Control current for a contactor's coil, 1.5 A at most, enters at a screw terminal near the front and must reach a circuit board deep inside; 200,000 of this part are made a year. With x from the screw's axis, y from the contactor's middle and depth from the face that the wire is clamped on, the M3.5 screw is at y = 19, with a washer 6.8 x 7 mm in front and a captive nut behind, turned with 1.2 N m. The board's face is at x = -3.9, its front edge 34.2 mm deep and its solder pad down to 47 mm, and the way there is a slot from x = -4.1 to -2.7 and y = 10.5 to 14.5. Board and terminal are joined while both lie open in the housing.

One bent strip replaces a wire and its two joints. Brass, 1 mm thick, solders well and is stiff enough to find its slot.

The pad is 6.6 mm wide and lies flat under the washer, with a 3.7 mm hole for the screw. The nut behind it takes the thread, so the strip can stay thin. Beside the pad a leg 3.6 mm wide bends back at 0.8 mm inner radius and runs to 47 mm depth. Its flat side lies on the board's face over the last 12.8 mm, which gives a long solder joint. The leg has 0.2 mm of play all round in the slot. Its 3.6 mm² is far more than 1.5 A needs; handling sets its size.

A small notch beside the bend keeps the pad's edge from tearing. The part is pierced, notched, bent and cut off in a progressive die.

The model, in CadQuery:

```python
"""Upper coil terminal. The upper (1) or lower (-1) coil terminal: a pad for the wire, and a leg that reaches back to the board.
x and y are the brief's; z runs forward from the pad's rear face, so the face that the wire is clamped on is at z = 1."""

import cadquery as cq

FRONT = 97
STRIP = 22.3
COIL_Y = 19
SEAT_DEPTH = 10
COIL_TOP = FRONT - SEAT_DEPTH
PAD_W, PAD_REACH = 6.6, 5.8
PAD_HOLE = 3.7
LEG_T, LEG_R, LEG_X, LEG_Y, LEG_TIP = 1, 0.8, 18.4, (10.7, 14.3), 40  # legs of the coil terminals

LEG_BEND = LEG_X + LEG_T + LEG_R - STRIP
TERMINAL_OUTLINE = [(LEG_BEND, LEG_Y[0]), (PAD_W / 2, LEG_Y[0]), (PAD_W / 2, COIL_Y + PAD_REACH), (-PAD_W / 2, COIL_Y + PAD_REACH),
                    (-PAD_W / 2, LEG_Y[1] + 1), (LEG_BEND + 0.6, LEG_Y[1] + 1), (LEG_BEND + 0.6, LEG_Y[1]), (LEG_BEND, LEG_Y[1])]
side = 1

# flat pad, with a relief notch beside the bend
pad = (
    cq.Workplane("XY")
    .polyline(TERMINAL_OUTLINE).close()
    .extrude(LEG_T)
    .edges("|Z and (<X or >X)").fillet(0.5)
    .edges("|Z").filter(lambda e: abs(e.Center().x - (LEG_BEND + 0.6)) < 0.01).fillet(0.45)
)

# leg, bent down from the pad with the inner radius LEG_R
x, tip = LEG_X - STRIP, LEG_TIP - COIL_TOP + LEG_T
leg = (
    cq.Workplane("XZ", origin=(0, sum(LEG_Y) / 2, 0))
    .moveTo(0, 0)
    .lineTo(LEG_BEND, 0)
    .tangentArcPoint((x + LEG_T, -LEG_R), relative=False)
    .lineTo(x + LEG_T, tip)
    .lineTo(x, tip)
    .lineTo(x, -LEG_R)
    .tangentArcPoint((LEG_BEND, LEG_T), relative=False)
    .lineTo(0, LEG_T)
    .close()
    .extrude((LEG_Y[1] - LEG_Y[0]) / 2, both=True)
)

wire_hole = cq.Workplane("XY").center(0, COIL_Y).circle(PAD_HOLE / 2).extrude(LEG_T)

terminal = pad.union(leg).cut(wire_hole)

result = terminal if side > 0 else terminal.mirror("XZ")
```
